- Carries a thumb's push (50 N at most) to two beater shafts in a hand mixer and frees them.
- Datum: midway between the spindles, on the gearbox's axis; x back, z up. Millimetres.
- Shaft tops: y ±18, z −8, inside 5.7 bores. Each shaft is free after 1.1 of travel; only one may be opening at a time.
- Gearbox lid: Ø3.8 guide holes over the shafts, top z 13; return springs Ø6.5 stand there, 16 long at rest. Flat stop at x 0, y 0, z 9.
- Stroke 7.
- Housing: rib underside at z 70, with an 8.5 × 8.4 opening at x −7.5.
- Button, at x −7.5: bore Ø8.6, ledge at z 94, windows 3 wide at z 89.8–92.8, facing ±y.
- Room: barrel radius 40.5; neck 26 wide above z 52.
- No lubrication. 150,000 a year.

The thumb is 7.5 mm ahead of the shafts, so a cranked stem leads down to a crossbar with two prongs. Acetal slides dry in the guides and lets the button snap on. The piece is one moulding.

The stem is a cross of 2.4 mm webs, 8 mm each way, which is stiff without a thick core. A gusset braces the 43 mm crossbar, whose ends also cover the springs.

The prongs are 3.4 mm thick, with 0.2 mm of room all round. One starts 0.8 mm above its shaft and the other, at y +18, 3.2 mm. A start of 2.0 mm would do if the piece stayed level, as that difference of 1.2 mm exceeds the 1.1 mm a shaft needs. It does not stay level: 50 N on one prong acts 18 mm beside the stem, and the rib and the lid, 57 mm apart, hold the piece with 50 × 18 / 57 = 16 N, or 8 N on each prong. Play in the guides tilts it by 0.4 × 36 / 57 = 0.25 mm from prong to prong. The prongs also bend by 0.6 mm at the lid, and the stem, over the 30 mm from the gusset to the rib, by 16 × 30³ / (3 × 2800 × 109) = 0.5 mm, which adds 1.1 × 36 / 57 = 0.7 mm. The crossbar's arm and the loaded prong give way by another 0.15 mm, which makes 1.1 mm in all. With a start of 2.0 mm, the releases could therefore overlap by 1.1 − (1.2 − 1.1) = 1.0 mm, though only one shaft may be opening at a time. The start of 3.2 mm leaves 2.4 − 1.1 = 1.3 mm from one release to the next, 0.2 mm more than a shaft needs, and the second shaft is still free within 5 mm of the 7 mm stroke. At 50 N on one prong the stress is 50 / 9.1 = 5.5 MPa from the push and 8 × 16 / 3.86 = 33 MPa from bending, 39 MPa in all; acetal yields at about 65 MPa.

The stem's foot rests at z 16 and meets the lid after 7 mm. A shoulder 16 mm wide stops the return under the rib. At the top, two slits 14 mm deep let the barbs spring into the button's windows.

The model, in CadQuery:

```python
"""Ejector. Stem, crossbar and prongs.

The origin lies 26 mm ahead of the brief's datum: x here is the brief's x plus 26. y and z are the same.
"""

import cadquery as cq

WALL = 2
EJECT_X = 18.5
BEATER_X, BEATER_Y = 26, 18
BOX_Z = 7
STROKE = 7
BAR_Z = 29
GUIDE_Z = 70
STEM_TOP = 94
BARB_Z = 90
STEM = [(BEATER_X, BOX_Z + WALL + STROKE), (BEATER_X, 40), (EJECT_X, 62), (EJECT_X, STEM_TOP)]
PRONG_D = 3.4
SPRING_D = 6.5
PRONG_GAPS = (0.8, 3.2)  # near and far: the thumb frees one beater, then the other, even when the piece tilts
SHAFT_TOP = -8

ejector = cq.Workplane("XY")
for deep, wide in ((2.4, 8), (8, 2.4)):
    outline = [(x + deep / 2, z) for x, z in STEM] + [(x - deep / 2, z) for x, z in STEM[::-1]]
    ejector = ejector.union(cq.Workplane("XZ").polyline(outline).close().extrude(wide / 2, both=True))

bar = cq.Workplane("XY", origin=(BEATER_X, 0, BAR_Z)).box(
    6, 2 * BEATER_Y + SPRING_D + 0.5, 2.6, centered=(True, True, False)
)
ejector = ejector.union(bar)
for y, gap in zip((-BEATER_Y, BEATER_Y), PRONG_GAPS):
    prong = (
        cq.Workplane("XY", origin=(BEATER_X, y, BAR_Z))
        .circle(PRONG_D / 2)
        .extrude(-(BAR_Z - SHAFT_TOP - gap))
    )
    ejector = ejector.union(prong)

gusset = (
    cq.Workplane("YZ", origin=(BEATER_X, 0, 0))
    .polyline([(-BEATER_Y - 3, BAR_Z + 2), (BEATER_Y + 3, BAR_Z + 2), (4, STEM[1][1]), (-4, STEM[1][1])])
    .close()
    .extrude(1.2, both=True)
)
ejector = ejector.union(gusset)

# shoulder and barbs
shoulder = (
    cq.Workplane("YZ", origin=(EJECT_X, 0, 0))
    .moveTo(0, GUIDE_Z - 2)
    .rect(16, 4)
    .extrude(1.2, both=True)
)
barbs = (
    cq.Workplane("YZ", origin=(EJECT_X, 0, 0))
    .polyline([
        (-5, BARB_Z), (5, BARB_Z), (5, BARB_Z + 0.4),
        (4, BARB_Z + 2.5), (-4, BARB_Z + 2.5), (-5, BARB_Z + 0.4),
    ])
    .close()
    .extrude(1.2, both=True)
)
ejector = ejector.union(shoulder).union(barbs)

# slits let the barbs spring
slits = (
    cq.Workplane("XY", origin=(EJECT_X, 0, STEM_TOP))
    .pushPoints([(0, -1.8), (0, 1.8)])
    .rect(3, 1.2)
    .extrude(-14)
)
ejector = ejector.cut(slits)

result = ejector
```
